A ball robot backs onto this pad to charge. The pad must steer its wheels into place, hold it there and let power through.

It lies on a 3.5° ramp in a round pocket, 77.4 mm across and 1.2 mm deep, on a ledge that is open inside 73 mm. Take the point under the parked ball as origin; the pocket's centre is 8 mm behind it. The tyres are 36 mm across and 4 mm wide, centred at ±22.5 mm. The robot weighs 315 g and may arrive 5 mm off to one side. Parked, it should stand level, with its rear skid 24 mm behind the origin and 1.9 mm above the pocket's rim.

The dock's charging coil, 30 mm across, is centred under the origin, its top 0.9 mm above the rim. The robot's coil is about 5.7 mm above the rim, and Qi allows 5 mm between coils. We'll need 20,000 a year.

Steering, coil gap and skid height all lead to one raised keel between the wheels. It is 1.9 mm high, so the rear skid rests on it and the robot stands level on the slope. The underside is hollow and leaves 1 mm over the coil, which can so lie about 4.8 mm under the robot's at their centres.

The tyres' inner faces are 41 mm apart. The keel is 30 mm wide at its front, which accepts about 5 mm of error, and widens to 40 mm, which leaves 0.5 mm a side.

Two hollows cut to the tyre's radius, 0.5 mm deep, hold the wheels. Their edges rise at 13.5°, well over the ramp's 3.5°. Bumps below keep the full 1.2 mm of wall there. I mould it in polycarbonate, which is tough at that thickness and lets the field pass. The top edge has a 0.3 mm chamfer.

The model, in CadQuery:

```python
"""Parking pad. The origin is the centre of the disc's top face, 8 mm behind the point under the parked ball; +y is to the rear."""

import math
import cadquery as cq


def tan(degrees):
    return math.tan(math.radians(degrees))


RAMP = 3.5
BALL_Y = -30
PAD_D = 77
PAD_T = 1.2
PAD_Y = -22
DIMPLE, DIMPLE_L = 0.5, 12  # a hollow under each wheel holds the parked ball against four times the slope
KEEL_PLAN, KEEL_H, KEEL_DRAFT = [(15, -19.5), (20, -3), (20, 14), (10, 30)], 1.9, 10  # its right half, from under the ball's centre: it steers the wheels in, lifts the coil and carries the rear skid
KEEL_T = 1  # over the coil: Qi allows 5 mm between the coils
WHEEL_D = 36
TRACK = 45
TYRE_W = 4


def rounded_plan(right, radius):
    """A symmetric outline from the corners of its right half."""
    points = right + [(-x, y) for x, y in right[::-1]]
    return cq.Sketch().polygon(points + points[:1]).vertices().fillet(radius)


def backing(side):
    """Under a wheel's hollow, on the ramp's plane"""
    inner, outer = TRACK / 2 - TYRE_W / 2 - 1.3, TRACK / 2 + TYRE_W / 2 + 4.3
    more = DIMPLE * tan(10)
    plan = cq.Sketch().rect(outer - inner + 2 * more, DIMPLE_L + 2 * more).vertices().fillet(1 + more)
    return (
        cq.Workplane("XY", origin=(side * (inner + outer) / 2, centre + 1, -PAD_T))
        .placeSketch(plan)
        .extrude(-DIMPLE, taper=10)
    )


centre, hollow = BALL_Y - PAD_Y, TRACK / 2 - TYRE_W / 2 - 0.3

pad = (
    cq.Workplane("XY", origin=(0, 0, -PAD_T))
    .circle(PAD_D / 2)
    .extrude(PAD_T)
    .faces(">Z")
    .edges()
    .chamfer(0.3)
)
for side in (-1, 1):
    pad = pad.union(backing(side))

keel = (
    cq.Workplane("XY", origin=(0, centre, 0))
    .placeSketch(rounded_plan(KEEL_PLAN, 6))
    .extrude(KEEL_H, taper=KEEL_DRAFT)
)
coil_pocket = (
    cq.Workplane("XY", origin=(0, centre, -PAD_T))
    .placeSketch(rounded_plan([(0.95 * x, 0.95 * y) for x, y in KEEL_PLAN], 5.5))
    .extrude(PAD_T + KEEL_H - KEEL_T, taper=KEEL_DRAFT)
)
pad = pad.union(keel).cut(coil_pocket)

for x in (hollow, -hollow - TYRE_W - 3.6):  # hollows for the wheels
    wheel = (
        cq.Workplane("YZ", origin=(x, 0, 0))
        .moveTo(centre + (WHEEL_D / 2 - DIMPLE) * tan(RAMP), WHEEL_D / 2 - DIMPLE)
        .circle(WHEEL_D / 2)
        .extrude(TYRE_W + 3.6)
    )
    pad = pad.cut(wheel)

result = pad
```
